Design the rotating housing of a drone's outrunner motor, which carries its magnets round a fixed stator. Measure from the face of the shaft's 52 mm flange, up being toward the propeller. A 24 mm pilot rises from that face, which has M6 threads at (±15, ±12) and M5 threads at (0, ±19). The propeller hub, 136 x 44, sits 10 above the face and is bolted through to the M6 threads; the housing must stay on when the hub comes off.

The magnet ring is 146 outside and 30 high, and must lie level with the 134 mm stator, from 9 to 39 below the face. Winding heads reach up to 4.5 below it. A fixed guard, 150 across, has its top 48 below, and eleven 9 mm holes in it let cooling air in. Peak torque is 55 N m and top speed 2,400 rpm, outdoors in rain. The yearly need is 400.

Everything here is round and must run true, so the bell is turned from 6061. Pilot bore, ceiling and magnet seat are bored in one chucking, which keeps the magnets concentric with the shaft.

The magnet seat is 146.1 wide, for a thin film of adhesive, and ends in a ledge that sets the ring's height. At peak torque the bond carries 55 / 0.073 = 753 N over 13,760 mm², only 0.05 MPa. The steel ring holds its own magnets, so the wall outside it can be 1.95 thick. The open end stops 2 above the guard.

The crown steps from 10 thick under the hub to 6 and then 4 outside. Two M5 screws sit in recesses 5.5 deep under the hub and keep the bell on without it. Eighteen 7 mm holes in the rim throw the air out; their 693 mm² about matches the guard's 700. Four 12 mm holes in the crown let in more.

The part in build123d (millimetres):

```python
"""Motor bell. The shaft flange's face is at z = 66, and up is toward the propeller."""

from functools import cache
from build123d import *

LEAD_IN = 0.8
MOTOR_D = 150
STATOR_Z = (27, 57)
RING_BORE = 141
RING_D = 146
BELL_VENT, BELL_VENT_D = (38, 10), 12  # air inlets under the hub
OUTLETS, OUTLET_D, OUTLET_Z = 18, 7, 61.5  # in the bell's rim, which pumps the cooling air through them
DRAINS = 8
BELL_LIP, BELL_SHOULDER, BELL_CEILING = 20, 66, 66
BELL_CROWN = [(67, 70), (52, 70), (50, 72), (30, 72), (28, 76)]  # radius and height of its steps
SHAFT_PILOT = 24
BELL_SCREW_R, BELL_SINK = 19, (9.5, 5.5)  # the bell's own two screws, under the hub
HUB_Z = BELL_CROWN[-1][1]
HUB_SCREW = (15, 12)
THREAD = {3: (0.5, 3.4, 5.5, 2.5, 5.5, 4.5), 4: (0.7, 4.5, 7, 3, 7, 5), 5: (0.8, 5.5, 8.5, 4, 8, 6.2),
          6: (1, 6.6, 10, 5, 10, 7), 8: (1.25, 9, 13, 6, 13, 9.5), 10: (1.5, 11, 16, 8, 16, 11.4)}
X = Vector(1, 0, 0)
Z = Vector(0, 0, 1)
DOWN = (Align.CENTER, Align.CENTER, Align.MAX)
SIDES = (1, -1)
CORNERS = ((1, 1), (-1, 1), (-1, -1), (1, -1))


def facing(point, way):
    return Location(Plane(Vector(point), z_dir=way))


def hole(points, out, d, depth, lead=0):
    """Holes from the face that looks along out, with a lead-in."""
    with Locations(*[facing(p, out) for p in points]):
        Cylinder(d / 2, depth, align=DOWN, mode=Mode.SUBTRACT)
        if lead:
            Cone(d / 2 - lead, d / 2 + lead, 2 * lead, align=DOWN, mode=Mode.SUBTRACT)


def clear(points, out, m, depth):
    hole(points, out, THREAD[m][1], depth)


def outline(*corners):
    """A face through (x, y) corners, or (x, y, radius) where they are rounded."""
    face = Face(Wire.make_polygon([c[:2] for c in corners]))
    for x, y, radius in (c for c in corners if len(c) > 2):
        face = face.fillet_2d(radius, [face.vertices().sort_by_distance((x, y, 0))[0]])
    return face if face.normal_at().Z > 0 else -face


def turned(*corners):
    """Revolves (radius, z) corners about z."""
    revolve(Plane.XZ * outline(*corners), Axis.Z)


def four(at, size, z=0):
    return [(at[0] + a * size[0] / 2, at[1] + b * size[1] / 2, z) for a, b in CORNERS]


def lifted(points, z):
    return [(p[0], p[1], z) for p in points]


BELL_VENTS = four((0, 0), [2 * v for v in BELL_VENT], BELL_CROWN[2][1])
HUB_SCREWS = four((0, 0), [2 * v for v in HUB_SCREW])
BELL_SCREWS = [(0, s * BELL_SCREW_R, HUB_Z) for s in SIDES]
DRAIN_WAYS, OUTLET_WAYS = ([X.rotate(Axis.Z, 360 * (k + 0.5) / count) for k in range(count)] for count in (DRAINS, OUTLETS))


def bell_profile():
    c, r, seat, pilot = LEAD_IN, MOTOR_D / 2, RING_D / 2 + 0.05, SHAFT_PILOT / 2
    outside = [(r - 0.4, BELL_LIP), (r, BELL_LIP + 0.4), (r, BELL_SHOULDER), *BELL_CROWN]
    inside = [(pilot, HUB_Z), (pilot, BELL_CEILING + c), (pilot + c, BELL_CEILING), (RING_BORE / 2 - 3, BELL_CEILING), (RING_BORE / 2, BELL_CEILING - 3),
              (RING_BORE / 2, STATOR_Z[1]), (seat, STATOR_Z[1]), (seat, BELL_LIP + c), (seat + c, BELL_LIP)]
    return outside, inside


@cache
def make_motor_bell():
    outside, inside = bell_profile()
    with BuildPart() as bell:
        turned(*outside, *inside)
        clear(lifted(HUB_SCREWS, HUB_Z), Z, 6, HUB_Z - BELL_CEILING)
        clear(BELL_SCREWS, Z, 5, HUB_Z - BELL_CEILING)
        hole(BELL_SCREWS, Z, *BELL_SINK)
        hole(BELL_VENTS, Z, BELL_VENT_D, HUB_Z - BELL_CEILING)
        for way in OUTLET_WAYS:
            hole([way * MOTOR_D / 2 + Z * OUTLET_Z], way, OUTLET_D, OUTLET_D)
    return bell.part


result = make_motor_bell()
```
